Please design the piece between a suction cup's carrier plate and the machine's 1/8 NPT male fitting. It passes the vacuum and hangs the load: 330 N of pull, 169 N sideways at 11 mm below the joint face. That face is the datum.

Below it, the plate is 54.2 mm across, with a 24 mm bore 4.4 mm deep and a 15 mm air hole in the floor. A 21 × 1.5 mm O-ring must seal in that bore, between 0.9 and 4.4 mm down. A mesh filter, 18.1 mm across and 1.5 mm thick, goes in from below.

Round it, a clamp ring wedges on a cone that slopes at 40° to the joint face, is 55 mm across at 0.4 mm up and narrows upward. The ring's opening is 47 mm and its top lies 6.1 mm up.

A spanner comes from the side. Stay under 17 mm above the datum and under 50 g. Oily air; 5,000 a year.

Mass rules out steel: the 14.6 cm³ weigh 39 g in aluminium and 115 g in steel. The piece is turned from 6061-T6 bar on both sides, the hex is milled, and black anodising protects it.

The flange is 54.2 mm across, with the 40° cone running up to 48.8 mm. Above it a 45 mm face leaves 1 mm to the ring's opening. The hex, 25 mm across flats, stands from 6 to 13 mm up, so nearly all of it is free for the spanner.

A 23.9 mm spigot centres the plate. It is 4.2 mm long, so it stays off the bore's floor. Its groove, 21.7 mm across and 2 mm wide, squeezes the O-ring by about 22 % without using any clamping force.

The filter presses into an 18 mm recess. A 15 mm chamber behind it lets the whole mesh draw air. The port is a parallel 1/8-27 NPSF thread, which takes the taper fitting.

The part in build123d (millimetres):

```python
"""Disc. The joint face lies at z = 13 (CUP_H), and the port opens upward."""

from math import hypot, radians, tan
from build123d import *

THROAT_D = 15
CUP_H = 13
CHANNEL_D = 55  # the ring's channel, which takes a collar of this nominal size
TAKE_UP = 0.4  # radial room behind the ring's flanks, so that only they bear
COLLAR_D = CHANNEL_D - 2 * TAKE_UP
PILOT_D = 24  # the O-ring seals in this bore
PILOT_DEPTH = 4.4
HEIGHT = 26
FACE_D = 45
FACE_Z = 19
FACE_EDGE = 0.5
HEX_AF = 25
HEX_TOP_D = 24.8
HEX_CHAMFER = 30
HEX_ROOT = 0.5
PORT_D = 10.05  # 1/8-27 NPSF to ASME B1.20.3, major diameter: Dryseal roots on a pitch diameter of 9.4
PORT_MOUTH_D = 10.6
FLANGE_D = COLLAR_D
FLANGE_Z = 16
FLANK_ANGLE = 40  # cone of the flange, on which the ring wedges
SPIGOT_D = PILOT_D - 0.1  # centres the disc in the plate
SPIGOT_Z = CUP_H - PILOT_DEPTH + 0.2  # clear of the pilot's floor, so that the joint faces meet
LEAD_IN = 0.4
PLENUM_Z = 14.5  # room behind the mesh
GROOVE_D = 21.7  # stretches the O-ring 3 % and squeezes it 22 %
GROOVE_W, GROOVE_LAND = 2, 1.1  # filled to 75 %
FILTER_D = 18
FILTER_H = 1.5
CHANNEL_TOP_Z = CUP_H + 0.4


def slope(angle):
    return tan(radians(angle))


def flank_z(d):
    """Height of the cone that flange and ring share, at diameter d."""
    return CHANNEL_TOP_Z + (CHANNEL_D - d) / 2 * slope(FLANK_ANGLE)


FLANGE_TOP_D = CHANNEL_D - 2 * (FLANGE_Z - CHANNEL_TOP_Z) / slope(FLANK_ANGLE)
FILTER_SEAT_Z = SPIGOT_Z + FILTER_H
GROOVE_Z = SPIGOT_Z + GROOVE_LAND


def corners(sketch, *points):
    """The vertices of a sketch at these points."""
    return [v for v in sketch.vertices() if any(hypot(v.X - x, v.Y - y) < 1e-3 for x, y in points)]


with BuildPart() as disc:
    # Hex boss with its turned chamfer
    with BuildSketch(Plane.XY.offset(FACE_Z)):
        RegularPolygon(HEX_AF / 2, 6, major_radius=False)
    extrude(amount=HEIGHT - FACE_Z)
    with BuildSketch(Plane.XZ):
        Polygon((HEX_TOP_D / 2, HEIGHT), (FACE_D / 2, HEIGHT),
                (FACE_D / 2, HEIGHT - (FACE_D - HEX_TOP_D) / 2 * slope(HEX_CHAMFER)), align=None)
    revolve(axis=Axis.Z, mode=Mode.SUBTRACT)
    # Face, coned flange and spigot
    with BuildSketch(Plane.XZ) as section:
        Polygon(
            (0, SPIGOT_Z), (SPIGOT_D / 2, SPIGOT_Z), (SPIGOT_D / 2, CUP_H), (FLANGE_D / 2, CUP_H),
            (FLANGE_D / 2, flank_z(FLANGE_D)), (FLANGE_TOP_D / 2, FLANGE_Z), (FACE_D / 2, FLANGE_Z),
            (FACE_D / 2, FACE_Z), (0, FACE_Z), align=None)
        fillet(corners(section, (FACE_D / 2, FACE_Z), (FACE_D / 2, FLANGE_Z)), FACE_EDGE)
        chamfer(corners(section, (SPIGOT_D / 2, SPIGOT_Z)), LEAD_IN)
    revolve(axis=Axis.Z)
    fillet(disc.edges().filter_by(GeomType.LINE).filter_by_position(Axis.Z, FACE_Z - 0.01, FACE_Z + 0.01), HEX_ROOT)
    # Port, plenum and filter seat
    with BuildSketch(Plane.XZ):
        Polygon(
            (0, SPIGOT_Z), (FILTER_D / 2 + LEAD_IN, SPIGOT_Z), (FILTER_D / 2, SPIGOT_Z + LEAD_IN),
            (FILTER_D / 2, FILTER_SEAT_Z), (THROAT_D / 2, FILTER_SEAT_Z), (THROAT_D / 2, PLENUM_Z),
            (PORT_D / 2, PLENUM_Z), (PORT_D / 2, HEIGHT - (PORT_MOUTH_D - PORT_D) / 2),
            (PORT_MOUTH_D / 2, HEIGHT), (0, HEIGHT), align=None)
    revolve(axis=Axis.Z, mode=Mode.SUBTRACT)
    # O-ring groove round the spigot
    with BuildSketch(Plane.XY.offset(GROOVE_Z)):
        Circle(PILOT_D / 2)
        Circle(GROOVE_D / 2, mode=Mode.SUBTRACT)
    extrude(amount=GROOVE_W, mode=Mode.SUBTRACT)

result = disc.part
```
